This upper cover of a robotic mower keeps sun, rain and knocks off a sealed housing; 150,000 a year, unpainted. Measured from the ground under the drive axle (x to the tail), six posts at z 209 take 3.9 mm screws at x -62, y ±95; 140, ±100; 290, ±72. Wheels of 120.3 mm radius turn at z 120 outside y ±152, in liners of 126.5 to 127.5 mm inner and up to 130 mm outer radius that end at y ±177, and a keypad pod (86 x 106 at x 222), a socket plinth (24 x 62 at x 8) and an 8 mm shaft (x 56) come up through it, while its hem meets trim at z 166 ahead of the axle, 154 to 164 behind. It carries a camera turret (36 x 60 at x -132, z 214; two 3.9 mm screws from below at x -140, y ±17; a lead with an angled M8 plug, which goes down at x -125 and under the floor to the plinth), a panel on six 14 x 2 mm clips with eyes 8 mm wide and 5 mm high from z 208.9 (x -20, y ±108; 172, ±112; 252, ±100), and at x 83, y -113 a sprung stop button with two 9.6 mm legs 26 apart, whose fins at z 227 must land after 8 mm under 250 N. Its legs end at z 209, over the housing's lid at z 200.

The cover has to weather without paint, so it is ASA moulded in its final grey, with a 3 mm wall. The arches have a radius of 131 mm, almost 11 mm more than the wheels. The liners take part of that and leave 6 to 7 mm for mud and grass.

Under the panel the top sinks to a flat floor at z 212, which rests on the six posts. Water will get in there, so six 5 mm holes drain it. Pod, plinth and shaft pass through openings with clearance, because the housing below does the sealing.

Each clip slot has a tooth with a ramp on both faces. The panel snaps in and can be pulled out again without breaking a clip.

At the stop button a spigot centres the spring, and two raised guides take the legs. Their rims at z 219 also end the stroke, so a fist's 250 N goes into the floor. Whether the floor bends by less than the 1 mm left between legs and lid is to be tested. All this draws straight up and down, without a slide.

CAD program (build123d, mm):

```python
"""Shell."""

import math
from collections import namedtuple
from functools import cache
from build123d import *

WALL = 3.0
TUB_WALL = 3.5
DRAFT, LEAD_IN = 1.0, 0.5
PIN_DRAFT = 0.55
SIDES = (-1, 1)  # left, right
Tapping = namedtuple("Tapping", "d pilot clear boss")
BIG = Tapping(3.9, 3.1, 4.4, 8.6)
AXLE_Z = 120
KNOB_X = 56
ARCH_R, ARCH_LIP = 131, 7
BAND_X, BAND_Z, BAND_R, BAND_RISE, BAND_FLARE = -3, 125, 133, 1.0, 2.5  # the raised band round each arch, which runs out toward the tail
FLOOR_Z = 212  # the sunk floor under the top panel
NOSE_SEAM_Z = 166
SEAM_X = 128
SEAM_Z = 154
SEAM_RISE = 0.043
SHELL_HEM = [(x, y, 145) for x, y in [(-177, 0), (-175, -60), (-170, -112), (-161, -153), (-145, -177), (-112, -188), (-62, -191), (0, -192),
                                      (62, -192), (128, -190), (195, -185), (265, -175), (323, -159), (355, -123), (365, -66), (367, 0)]]
SHELL_SHOULDER = [(-174, 0, 186), (-172, -60, 187), (-167, -111, 189), (-158, -151, 191), (-141, -174, 196), (-107, -185, 215), (-60, -187, 245), (0, -187, 259),
                  (62, -187, 248), (128, -186, 229), (194, -181, 217), (261, -170, 209), (316, -153, 205), (345, -119, 204), (354, -64, 205), (356, 0, 205)]
SHELL_RIDGE = [(-162, 0, 198), (-160, -58, 199), (-156, -107, 201), (-147, -143, 205), (-132, -163, 214), (-101, -172, 232), (-57, -173, 253), (0, -173, 265),
               (62, -173, 257), (128, -172, 235), (192, -164, 224), (258, -153, 219), (307, -138, 215), (331, -109, 213), (339, -60, 214), (341, 0, 214)]
SHELL_CREST = [(-140, 0, 207), (-139, -55, 207), (-137, -100, 209), (-130, -131, 213), (-117, -147, 221), (-90, -152, 236), (-52, -152, 254), (0, -151, 264),
               (62, -151, 256), (128, -153, 235), (191, -151, 226), (257, -142, 222), (301, -127, 218), (322, -102, 217), (329, -57, 217), (331, 0, 217)]
SHELL_WELL = [(-88, 0, 220), (-87, -45, 220), (-85, -83, 220), (-81, -110, 221), (-72, -127, 224), (-56, -134, 229), (-31, -137, 235), (8, -137, 240),
              (64, -138, 238), (128, -139, 231), (190, -138, 227), (256, -131, 223), (295, -117, 220), (313, -94, 219), (319, -54, 219), (321, 0, 219)]
SHELL_BLENDS = (3, 5, 5, 0)
SHELL_SCREWS = [(-62, 95), (140, 100), (290, 72)]  # each on both sides
PLATEAU_Z = 246
CLIPS = [(-20, 108), (172, 112), (252, 100)]  # each on both sides
CLIP_W = 14
CLIP_T = 2.0
CLIP_EYE_W = 8
CLIP_BARB = 0.7
CLIP_RELEASE = 60
TURRET_X = -150
TURRET_Z = 214
TURRET_L = 36
TURRET_W = 60
TURRET_SCREW = (-140, 17)  # on both sides
CAMERA_LEAD_X, CAMERA_HOLE_L, CAMERA_HOLE_W = -126, 14, 24  # the angled plug passes
STOP_X = 83
STOP_Y = -113
STOP_LEG_X = 13
STOP_GUIDE_Z, STOP_SPIGOT_D, STOP_SPIGOT_Z = 219, 8.6, 226  # the legs stand in their guides while the spring is still free
SHAFT_D = 8
LID_TOP_Z = 200
LID_ROOF = LID_TOP_Z - TUB_WALL
POD_X, POD_L, POD_W, POD_CORNER, POD_DRAFT, FASCIA_T = 222, 84, 104, 10, 2, 2.5
POD_TOP_Z = PLATEAU_Z - FASCIA_T
PLINTH_X = 8
PLINTH_L = 24
PLINTH_W = 62
CAMERA_GAP = 8


def slope(angle):
    return math.tan(math.radians(angle))


def both(points):
    """The points and their mirror images on the other side of the mower."""
    return [(x, side * y) for x, y in points for side in SIDES]


def outline(points, plane=Plane.XY, radius=0):
    """A polygon with rounded corners, as a sketch on a plane."""
    face = Face(Wire.make_polygon(points))
    return plane * (face.fillet_2d(radius, face.vertices()) if radius else face)


def turned(points):
    """A section of (radius, z), revolved about z."""
    return Solid.revolve(outline(points, Plane.XZ), 360, Axis.Z)


def post(d, root, tip, draft=DRAFT):
    """A round boss or core pin along z, d across at its root and narrower at its tip."""
    return turned([(0, root), (d / 2, root), (d / 2 - abs(tip - root) * slope(draft), tip), (0, tip)])


def rod(d, z0, z1):
    return Solid.make_cylinder(d / 2, abs(z1 - z0), Plane.XY.offset(min(z0, z1)))


def tapered(face, root, tip, draft=DRAFT):
    """A sketch on z = 0, drawn from root to tip with draft."""
    way = math.copysign(1, tip - root)
    solid = Solid.extrude(Pos(0, 0, root) * face, (0, 0, tip - root))
    sides = [f for f in solid.faces() if abs(f.normal_at().Z) < 0.5]
    return solid.draft(sides, Plane((0, 0, root), z_dir=(0, 0, way)), draft) if draft else solid


def rounded(length, width, radius):
    face = Face.make_rect(length, width)
    return face.fillet_2d(radius, face.vertices()) if radius else face


def pad(length, width, radius, root, tip, draft=DRAFT):
    """A rounded rectangle along z, of that size at its root."""
    return tapered(rounded(length, width, radius), root, tip, draft)


def across(face, reach=300):
    """A side view (x, z), drawn right through the mower."""
    return Solid.extrude(Plane.XZ.offset(reach) * face, (0, 2 * reach, 0))


def softened(solid, radius, z):
    """The solid with its edges at that height rounded."""
    return solid.fillet(radius, [e for e in solid.edges() if abs((e @ 0).Z - z) + abs((e @ 0.5).Z - z) < 1e-4])


def countersink(d, z, way, size=LEAD_IN):
    """The lead-in of a bore whose mouth lies at z; the bore runs up from there if way is 1, down if -1."""
    return turned([(0, z), (d / 2 + size, z), (d / 2 - 1, z + way * (size + 1)), (0, z + way * (size + 1))])


def cored(d, z0, waist, z1, flat=None):
    """A moulded bore, d across where its two pins meet and wider toward its ends; a flat lies on its +x side."""
    side = lambda r: [(r + abs(z - waist) * slope(PIN_DRAFT), z) for z in sorted({z0, waist, z1})]
    bore = turned([(0, z0), *side(d / 2), (0, z1)])
    return bore.cut(across(outline([*side(flat)[::-1], (d, z0), (d, z1)]))) if flat else bore


def axle_frame(side):
    """Its z runs outward along the drive axle, its y upward."""
    return Plane((0, 0, AXLE_Z), (-side, 0, 0), (0, side, 0)).location


def rail(points, kinks=0):
    """A loop through the left half's points and their mirror images; the first kinks steps are straight."""
    edges = []
    for side in SIDES:
        p = [Vector(v.X, -side * v.Y, v.Z) for v in map(Vector, points)]
        ends = [(p[kinks], p[kinks + 1] - p[kinks]), (p[-1], p[-1] - p[-2])]
        ways = [Vector(0, way.Y, 0) if abs(at.Y) < 1e-6 else way for at, way in ends]
        edges += [Edge.make_line(a, b) for a, b in zip(p, p[1:kinks + 1])]
        edges.append(Edge.make_spline(p[kinks:], ways, parameters=list(range(len(p) - kinks)), scale=False))
    ends = [v for v in map(Vector, (points[0], points[-1])) if abs(v.Y) > 1e-6]
    return Wire(edges + [Edge.make_line(v, (v.X, -v.Y, v.Z)) for v in ends])


def bands(rails, blends):
    """The strips between rails: two rails for a ruled strip, three for the blend that rounds a crease by its size."""
    rails = [[Vector(p) for p in points] for points in rails]
    strips, start = [], rails[0]
    for before, crease, after, size in zip(rails, rails[1:], rails[2:], [*blends, *[0] * len(rails)]):
        a, b = ([p + (q - p) * min(size / (q - p).length, 0.4) for p, q in zip(crease, other)] for other in (before, after))
        strips.append([start, a])
        if size:
            strips.append([a, [(p + q + c * 2) / 4 for p, q, c in zip(a, b, crease)], b])
        start = b
    return strips + [[start, rails[-1]]]


def skin(rails, blends=(), kinks=0):
    """A solid through a stack of rails, of which the first and the last are flat."""
    faces = [Face(rail(points, kinks)) for points in (rails[0], rails[-1])]
    for strip in bands(rails, blends):
        faces += Shell.make_loft([rail(points, kinks) for points in strip], ruled=len(strip) == 2).faces()
    return Solid(Shell(faces))


def inset(rails, wall, first=None, last=None):
    """The rails of the surface that lies a wall further in. first, last: (normal, distance) by which a flat end moves."""
    rails, moved = [[Vector(p) for p in points] for points in rails], []
    for i, points in enumerate(rails):
        row = []
        for j, p in enumerate(points):
            along = sum(((b - a).normalized() for a, b in zip(points[max(j - 1, 0):j + 1], points[max(j, 1):j + 2])), Vector())
            along = Vector(0, along.Y, 0) if abs(p.Y) < 1e-6 else along
            steps = [rails[k + 1][j] - rails[k][j] for k in (i - 1, i) if 0 <= k < len(rails) - 1]
            planes = [(along.cross(step).normalized(), -wall) for step in steps]
            planes += [(Vector(end[0]).normalized(), end[1]) for end, k in ((first, 0), (last, len(rails) - 1)) if end and i == k]
            (n, a), (m, b) = planes[0], planes[-1]
            c = n.dot(m)
            row.append(p + ((n * (a - b * c) + m * (b - a * c)) / (1 - c * c) if c < 0.9999 else n * a))
        moved.append(row)
    return moved


def spread(points, by, z=None):
    """A rail moved outward in plan, and set to a height."""
    points = [Vector(p) for p in points]
    fence = [[(p.X, p.Y, level) for p in points] for level in (0, 1)]
    return [Vector(q.X, q.Y, p.Z if z is None else z) for p, q in zip(points, inset(fence, -by)[0])]


def seam_z(x):
    return SEAM_Z + SEAM_RISE * (x - SEAM_X)


def below_seam(lift=0.0):
    """All that lies under the shell's hem."""
    return across(outline([(-300, 0), (450, 0), (450, seam_z(450) + lift), (0, seam_z(0) + lift), (0, NOSE_SEAM_Z + lift), (-300, NOSE_SEAM_Z + lift)]))


def arches(more=0.0):
    """The room for the wheels, with the chamfer of the arch's lip."""
    r = ARCH_R + more
    section = [(0, 160), (r, 160), (r, 184), (r + ARCH_LIP, 197), (r + ARCH_LIP, 300), (0, 300)]
    return [axle_frame(side) * Rot(0, 0, -90) * turned(section) for side in SIDES]


def arch_bands():
    """The room of the raised bands; their edge slopes down into the flank."""
    r = BAND_R
    section = [(0, 160), (r + 2 * BAND_FLARE, 160), (r + BAND_FLARE, 178), (r, 195), (0, 195)]
    return [Pos(BAND_X, 0, BAND_Z - AXLE_Z) * axle_frame(side) * Rot(0, 0, -90) * turned(section) for side in SIDES]


@cache
def shell_body(depth=0.0):
    """The shell as a solid, or what lies that deep under its surface."""
    rails = [SHELL_HEM, SHELL_SHOULDER, SHELL_RIDGE, SHELL_CREST, SHELL_WELL, spread(SHELL_WELL, -1, FLOOR_Z)]
    body = skin(inset(rails, depth, ((0, 0, -1), depth), ((0, 0, 1), -depth)) if depth else rails, SHELL_BLENDS)
    plinth = pad(TURRET_L + 2 - 2 * depth, TURRET_W + 2 - 2 * depth, 6 - depth, TURRET_Z - 20 - depth, TURRET_Z - depth, 2)
    return body.fuse(Pos(TURRET_X + TURRET_L / 2, 0) * plinth)


def pod(more, top):
    """The keypad's pod on the lid, that much larger all round, up to a height."""
    root = LID_ROOF - 1
    grow = 2 * more + 2 * (POD_TOP_Z - root) * slope(POD_DRAFT)
    return Pos(POD_X, 0) * pad(POD_L + grow, POD_W + grow, POD_CORNER + grow / 2, root, top, POD_DRAFT)


def sided(points):
    """A place at each point and at its mirror image, with y pointing outward."""
    return [Pos(x, side * y) * Rot(0, 0, 90 - 90 * side) for x, y in points for side in SIDES]


under = FLOOR_Z - WALL
with BuildPart() as shell:
    add([shell_body(), *(shell_body(-BAND_RISE) & band for band in arch_bands())])
    add([shell_body(WALL), below_seam(), *arches()], mode=Mode.SUBTRACT)
    # openings in the floor: keypad pod, plinth with a gap for the camera's lead, knob shaft, screws, drains
    add([pod(1, FLOOR_Z + 1), Pos(PLINTH_X - CAMERA_GAP / 2, 0) * pad(PLINTH_L + CAMERA_GAP + 3, PLINTH_W + 3, 8, under - 0.5, FLOOR_Z + 0.5, 0)], mode=Mode.SUBTRACT)
    holes = [((KNOB_X, 0), SHAFT_D + 1), *((at, BIG.clear) for at in both(SHELL_SCREWS)), *((at, 5) for at in both([(-55, 118), (KNOB_X, 18), (285, 105)]))]
    add([Pos(at) * rod(d, under - 0.5, FLOOR_Z + 0.5) for at, d in holes], mode=Mode.SUBTRACT)
    # spigot for the stop button's spring, and guides for its legs
    with Locations((STOP_X, STOP_Y)):
        add(softened(post(STOP_SPIGOT_D, FLOOR_Z - 1, STOP_SPIGOT_Z), 1.5, STOP_SPIGOT_Z))
        add(post(4.6, under, STOP_SPIGOT_Z - 2), mode=Mode.SUBTRACT)
        with GridLocations(2 * STOP_LEG_X, 0, 2, 1):
            add(post(14.2, FLOOR_Z - 1, STOP_GUIDE_Z))
            add([cored(9.8, under, FLOOR_Z - WALL / 2, STOP_GUIDE_Z), countersink(10, STOP_GUIDE_Z, -1)], mode=Mode.SUBTRACT)
    # slots for the panel's clips, each with a tooth that has a ramp each way
    tooth, ramp = CLIP_T / 2 - CLIP_BARB, CLIP_BARB / slope(CLIP_RELEASE)
    with Locations(*sided(CLIPS)):
        add(Pos(0, -0.4) * pad(CLIP_W + 2, CLIP_T + 2, 0, under - 0.5, FLOOR_Z + 0.5, 0), mode=Mode.SUBTRACT)
        section = outline([(tooth, under + ramp), (CLIP_T / 2, under), (2, under), (2, FLOOR_Z), (tooth + 1, FLOOR_Z), (tooth, under + 1)], Plane.YZ.offset(0.5 - CLIP_EYE_W / 2))
        add(Solid.extrude(section, (CLIP_EYE_W - 1, 0, 0)))
    # the turret's screws and the camera's lead
    deck = (TURRET_Z - WALL - 0.5, TURRET_Z + 1)
    add([*(Pos(at) * rod(BIG.clear, *deck) for at in both([TURRET_SCREW])), Pos(CAMERA_LEAD_X, 0) * pad(CAMERA_HOLE_L, CAMERA_HOLE_W, 5, *deck, 0)], mode=Mode.SUBTRACT)

result = shell.part
```
